Two drives in a wall-climbing cleaner each need a lid over their greased gears. Take the output shaft as datum, with z measured from the glass, in mm.

- The lower case ends at z=43.5. Common screws at (14.8,14.8) and (-10.4,-20.9); through screws at (7.2,-19.6), (-28,-19.6), (-29,46.6); all 2.9 mm.
- Shaft bearing 13x5, z=46 to 51, radial load up to 160 N, 0.2 end float.
- Pins Ø3 at (-19.6,0) and (-23.7,19.2), fixed below, end at z=49.9. Each upper end carries up to 135 N.
- Gears end at z=46.2 and need 0.3 float; largest tip radius 15.3, about the shaft and first pin.
- Motor axis along x at y=33.5, z=43.5; mounting plate 1.5 thick, 28x17 with ears 34x11 overall, from x=-9.8 to -8.3. Worm bearing 7x3 from x=-35.2 to -38.2, thrust 29 N.
- A circuit board covers x below -16 at z=55; one drive also has a button board over the shaft at z=57.7. A cover screw's head, Ø5.5 at (-18,45), hangs down to z=52.6. A fan takes x below -39.5 for y within ±23.
- Yearly need: 120,000.

This lid is structure as well as cover, because it holds the upper ends of shaft and pins. I use PA6-GF30, injection moulded with 2 mm walls, for stiffness in grease.

The roof is at z = 52, 3 mm under the board and 0.6 mm under the cover screw's head. Over the shaft, where the nearest board is at 57.7, it rises to 53.2 to cover the bearing. Bosses hang from the roof to z = 46.5 and leave the 0.3 mm asked for above the gears. The shaft bearing sits in a bore with eight crush ribs, and its floor leaves 0.2 mm for end float.

The pins are already fixed below, so their holes here are a slip fit of 3.02 mm. The lid must still be pressed on, because the crush ribs stand on a 12.9 mm circle and grip the 13 mm bearing. With 2.7 mm bearing fully, 135 / (3 x 2.7) = 17 MPa.

Grooves and a half-round pocket close over the motor plate and the worm's bearing, so the same screws hold these too. They don't clamp them: along x the plate keeps about 0.2 mm of play and the bearing 0.1 mm. The screw lugs are 3 mm thick.

The part in CadQuery (millimetres):

```python
"""Gear lid."""

import math
import cadquery as cq

WALL = 2.0
BORE_DRAFT = 0.6
LEAD_IN = 0.4
CRUSH, CRUSH_RIBS = 0.1, 8  # ribs that grip a bearing in its moulded seat
CLEAR_D = 3.3
MODULE = 0.8
PINION_TEETH, GEAR_TEETH, WORM_WHEEL_TEETH, WORM_STARTS = 12, 37, 27, 2
WORM_PITCH_D = 6.4
WORM_HELIX = math.degrees(math.asin(WORM_STARTS * MODULE / WORM_PITCH_D))
WORM_MODULE = MODULE / math.cos(math.radians(WORM_HELIX))  # along the worm
WORM_WHEEL_R = WORM_MODULE * WORM_WHEEL_TEETH / 2
CENTRES = MODULE * (PINION_TEETH + GEAR_TEETH) / 2
TRAIN_ANGLE = 102
IDLER_AT = (-CENTRES, 0)
WORM_WHEEL_AT = (-CENTRES + CENTRES * math.cos(math.radians(TRAIN_ANGLE)), CENTRES * math.sin(math.radians(TRAIN_ANGLE)))
MOTOR_X, MOTOR_Z = -8.3, 43.5  # the case parts on the motor's axis
MOTOR_Y = WORM_WHEEL_AT[1] + WORM_WHEEL_R + WORM_PITCH_D / 2
PLATE_T, PLATE_W, PLATE_EAR_W, PLATE_EAR_H = 1.5, 28.0, 34.0, 11.0
WORM_GAP = 5.3
WORM_SHOULDER = 21.6
WORM_BEARING, WORM_BEARING_X = (3, 4.3, 7, 3), MOTOR_X - WORM_GAP - WORM_SHOULDER  # 683: it takes the thrust both ways
POCKET_W, POCKET_LIP, POCKET_BACK, POCKET_EYE = 10.4, 1.2, 1.7, 5.8
CASE_R, CASE_BACK_X, CASE_TOP = 15.8, -36.4, 52.0
CASE_MOUNTS = [(7.2, -19.6), (-28, -19.6), (-29, 46.6)]
CASE_SCREWS = [(14.8, 14.8), (-10.4, -20.9)]
EAR_D, EAR_T = 7.2, 3.0
GEAR_TOP = 46.2
PIN_D, PIN_L, PIN_Z = 3.0, 20.0, 29.9
GEAR_FLOAT, SHAFT_FLOAT = 0.3, 0.2
UPPER_BEARING, UPPER_BEARING_Z = (6, 8.2, 13, 5), 46.0  # 686


def slope(angle):
    return math.tan(math.radians(angle))


def level(z):
    return cq.Workplane("XY", origin=(0, 0, z))


def turned(profile, at=(0, 0)):
    """A solid of revolution about an upright axis, from (radius, z) points."""
    return cq.Workplane("XZ", origin=(*at, 0)).polyline(profile).close().revolve(360, (0, 0, 0), (0, 1, 0))


def post(at, d, root, tip):
    """A boss of diameter d at its root, narrowing to its tip."""
    return turned([(0, root), (d / 2, root), (d / 2 - abs(tip - root) * slope(BORE_DRAFT), tip), (0, tip)], at)


def bore(at, d, mouth, end):
    """A hole with a lead-in at its mouth."""
    return turned([(0, mouth), (d / 2 + LEAD_IN, mouth), (d / 2, mouth + LEAD_IN), (d / 2, end), (0, end)], at)


def bearing_seat(d, mouth, floor):
    """A bore a little over the ring's size, with ribs that the ring crushes."""
    r = 0.5
    rib = turned([(0, floor), (r, floor), (r, mouth + 1.2), (r - 0.2, mouth + 0.5), (0, mouth + 0.5)]).val()
    ribs = (
        cq.Workplane("XY")
        .polarArray((d - CRUSH) / 2 + r, 180 / CRUSH_RIBS, 360, CRUSH_RIBS)
        .eachpoint(lambda loc: rib.moved(loc))
    )
    return bore((0, 0), d + CRUSH, mouth, floor).cut(ribs)


def case_ear(x, y):
    """The lug round a screw, from the nearest wall."""
    if y < MOTOR_Y:
        wall = (max(CASE_BACK_X + CASE_R, min(0, x)), 0)
    else:
        wall = (x, MOTOR_Y)
    angle = math.atan2(wall[1] - y, wall[0] - x)
    return (
        level(MOTOR_Z)
        .pushPoints([(x + 2 * math.cos(angle), y + 2 * math.sin(angle))])
        .slot2D(4 + EAR_D, EAR_D, math.degrees(angle))
        .extrude(EAR_T, taper=BORE_DRAFT)
    )


def case_plan(grow):
    """The gear room in plan, grown by the wall."""
    back, r, face = CASE_BACK_X - grow, CASE_R + grow, MOTOR_X + (2 if grow else -PLATE_T - 1.4)
    wide, narrow = MOTOR_Y + PLATE_EAR_W / 2 + (grow or -2.7), MOTOR_Y + 8 + grow
    x = CASE_BACK_X + CASE_R
    return (
        level(MOTOR_Z)
        .moveTo(back, 0)
        .threePointArc((x - r * math.sqrt(0.5), -r * math.sqrt(0.5)), (x, -r))
        .lineTo(0, -r)
        .threePointArc((r, 0), (0, r))
        .lineTo(face, r)
        .lineTo(face, wide)
        .lineTo(MOTOR_X - 5 - grow / 2, wide)
        .lineTo(MOTOR_X - 10 - grow / 2, narrow)
        .lineTo(back, narrow)
        .close()
    )


def along_worm(profile):
    """A solid of revolution about the worm's axis, from (radius, distance towards the back) points."""
    return (
        cq.Workplane("XZ", origin=(WORM_BEARING_X, MOTOR_Y, MOTOR_Z))
        .polyline([(-s, -r) for r, s in profile])
        .close()
        .revolve(360, (0, 0, 0), (1, 0, 0))
    )


def motor_way():
    """What the plate, the motor and the worm's bearing take out of the lid."""
    front = MOTOR_X - PLATE_T
    way = []
    for length, width, x, top in (
        (PLATE_T + 0.35, PLATE_EAR_W + 0.5, MOTOR_X - PLATE_T / 2, MOTOR_Z + PLATE_EAR_H / 2),
        (10, PLATE_W + 1.4, front - 0.2 + 5, CASE_TOP + 1),
        (6, PLATE_W + 1.2, front - 1, CASE_TOP - WALL),
    ):
        way.append(level(MOTOR_Z).center(x, MOTOR_Y).rect(length, width).extrude(top - MOTOR_Z, taper=BORE_DRAFT))
    r, width, eye = WORM_BEARING[2] / 2, WORM_BEARING[3] + 0.05, POCKET_EYE / 2
    way.append(along_worm([(0, -POCKET_LIP - 0.5), (eye, -POCKET_LIP - 0.5), (eye, -0.05), (r, -0.05), (r, width), (eye, width), (eye, width + 0.4), (0, width + 0.4)]))
    return way


def worm_pocket(floor):
    """One half of the boss round the worm's bearing: a rib inside, down to the floor, and a half round outside."""
    front, back, depth = WORM_BEARING_X + POCKET_LIP, CASE_BACK_X - WALL / 2, WORM_BEARING[3] + POCKET_BACK
    upper = level(MOTOR_Z).center(back, MOTOR_Y).box(20, 20, 20, centered=(True, True, False))
    boss = along_worm([(0, WORM_BEARING_X - back), (POCKET_W / 2, WORM_BEARING_X - back), (POCKET_W / 2, depth - 0.6), (POCKET_W / 2 - 0.6, depth), (0, depth)]).intersect(upper)
    narrowing = 2 * (floor - MOTOR_Z) * slope(BORE_DRAFT)
    rib = (
        level(floor)
        .center((front + back) / 2, MOTOR_Y)
        .rect(front - back, POCKET_W)
        .workplane(offset=MOTOR_Z - floor)
        .rect(front - back - narrowing, POCKET_W - narrowing)
        .loft()
    )
    return boss.union(rib)


roof, seat = CASE_TOP - WALL, UPPER_BEARING_Z + UPPER_BEARING[3] + SHAFT_FLOAT
pins = (IDLER_AT, WORM_WHEEL_AT)

lid = case_plan(WALL).extrude(CASE_TOP - MOTOR_Z, taper=BORE_DRAFT)
for at in CASE_MOUNTS + CASE_SCREWS:
    lid = lid.union(case_ear(*at))
lid = lid.cut(case_plan(0).extrude(roof - MOTOR_Z, taper=BORE_DRAFT))
lid = lid.union(worm_pocket(roof))
for way in motor_way():
    lid = lid.cut(way)

lid = lid.union(post((0, 0), UPPER_BEARING[2] + 4, roof, GEAR_TOP + GEAR_FLOAT))
lid = lid.union(level(CASE_TOP).circle((UPPER_BEARING[2] + 4) / 2).extrude(seat + WALL - CASE_TOP))
for at in pins:
    lid = lid.union(post(at, 6.5, roof, GEAR_TOP + GEAR_FLOAT))

lid = lid.cut(bearing_seat(UPPER_BEARING[2], GEAR_TOP + GEAR_FLOAT, seat))
lid = lid.cut(level(seat).circle((UPPER_BEARING[2] - 3) / 2).extrude(0.6))
for at in pins:
    lid = lid.cut(bore(at, PIN_D + 0.02, GEAR_TOP + GEAR_FLOAT, PIN_Z + PIN_L + 0.3))
lid = lid.cut(level(MOTOR_Z).pushPoints(CASE_MOUNTS + CASE_SCREWS).circle(CLEAR_D / 2).extrude(EAR_T))

result = lid
```
